A stool's two legs on one side are joined at the top by this rail, which also supports and holds down the disc under the seat. The joint is never taken apart. Datum: the middle of the rail's level top.
- The legs' faces stand 61.9 mm to each side at the top and spread 7 degrees going down. Both legs also lean 7 degrees outboard.
- Each leg has a slot on its centre line: 7 mm wide, open at the top, 25 mm down with a round end, 20.5 mm deep.
- A 5 x 55 countersunk screw, head 10 mm, comes upright through the rail at mid-length, 2.5 mm outboard, and needs 12 to 16 mm in the disc.
- Loads: up to 920 N down at mid-length, 120 N up through the screw.
- Hands lift the stool here. Dry rooms, changing humidity.
- 40,000 a year.

The screw sets the depth: 40 mm of rail leaves 15 mm of a 55 mm screw in the disc. I make the rail from ash, 20 mm thick, with a section that leans 7 degrees but has a level top and bottom.

If the whole 920 N came at mid-span, it would give 920 x 124 / 4 = 28.5 Nm. Even with the 10 mm countersink taken out over the full depth, that is about 11 MPa, against roughly 100 MPa for ash.

The strip is moulded, sawn to the splay, drilled 6 mm for the screw and tenoned at both ends. Each tenon is 6.9 mm thick, about a third of the rail, and 20 mm long. That leaves 0.1 mm across the slot for glue and 0.5 mm at its floor. Its lower edge is round, to suit the slot. The shoulders follow the legs' faces, and the rail's lower edges are broken by 1 mm for the hand.

The model, in OpenSCAD:

```openscad
// Side apron.

$fn = 96;

HEIGHT = 620;
FOOTPRINT = 330;
DISC_T = 20;
DISC_GAP = 3;
SPLAY = 7;
LEG = 32;
APRON_H = 40;
APRON_T = 20;
APRON_EDGE = 1;
GLUE_FIT = 0.1;
// in a mortise that is open under the fixed disc
TENON_T = 7;
TENON_H = 25;
TENON_L = 20;
DISC_HEAD_D = 10;
DISC_CLEAR_D = 6;
SLOPE = tan(SPLAY);
LEG_HALF = LEG / 2 / cos(SPLAY);
LEG_TOP = HEIGHT - 2 * DISC_T - DISC_GAP;
DISC_SCREW_OUT = APRON_H / 2 * SLOPE;  // upright through the middle of a leaning apron
eps = 0.01;

// From the stool's middle to a leg's centre line, along x or y, at height z.
function leg_at(z) = FOOTPRINT / 2 - LEG_HALF - z * SLOPE;

// The same to the leg's inner faces.
function leg_face(z) = leg_at(z) - LEG_HALF;

// Leans with the legs; top and bottom are level, and the lower edges are broken for the hand.
module apron_section() {
    half = APRON_T / 2 / cos(SPLAY);
    side = [[half, 0], [half, APRON_EDGE - APRON_H], [half - APRON_EDGE, -APRON_H]];
    polygon([
        for (way = [-1, 1], i = way < 0 ? [0, 1, 2] : [2, 1, 0])
            [way * side[i][0] + side[i][1] * SLOPE, side[i][1]]
    ]);
}

module apron_blank() {
    difference() {
        rotate([90, 0, 90])
            linear_extrude(2 * (leg_at(LEG_TOP) + LEG_HALF), center = true)
                apron_section();
        translate([0, -DISC_SCREW_OUT, -APRON_H - eps]) {
            cylinder(d = DISC_CLEAR_D, h = APRON_H + 2 * eps);
            cylinder(r1 = DISC_HEAD_D / 2 + eps, r2 = 0, h = DISC_HEAD_D / 2 + eps);
        }
    }
}

// The face on which the apron's shoulder bears, with z into the leg; hand is 1 at +x and -1 at -x.
module shoulder_plane(hand) {
    normal = [hand * (1 + SLOPE^2), SLOPE^2, SLOPE];
    z = normal / norm(normal);
    x = [0, -1, SLOPE] / norm([0, -1, SLOPE]);
    y = cross(z, x);
    multmatrix([
        [x[0], y[0], z[0], hand * leg_face(LEG_TOP)],
        [x[1], y[1], z[1], 0],
        [x[2], y[2], z[2], 0],
        [0, 0, 0, 1]
    ])
        children();
}

module tenon_section() {
    d = TENON_T - GLUE_FIT;
    reach = (2 * TENON_H - GLUE_FIT - d) / 2;
    hull()
        for (way = [-1, 1])
            translate([0, way * reach])
                circle(d = d);
}

module around_tenon() {
    linear_extrude(LEG)
        difference() {
            square([2 * APRON_T, 3 * APRON_H], center = true);
            tenon_section();
        }
}

module beyond_tenon() {
    translate([0, 0, TENON_L])
        linear_extrude(LEG)
            square([2 * APRON_T, 3 * APRON_H], center = true);
}

module apron() {
    difference() {
        apron_blank();
        for (hand = [1, -1])
            shoulder_plane(hand) {
                around_tenon();
                beyond_tenon();
            }
    }
}

apron();
```
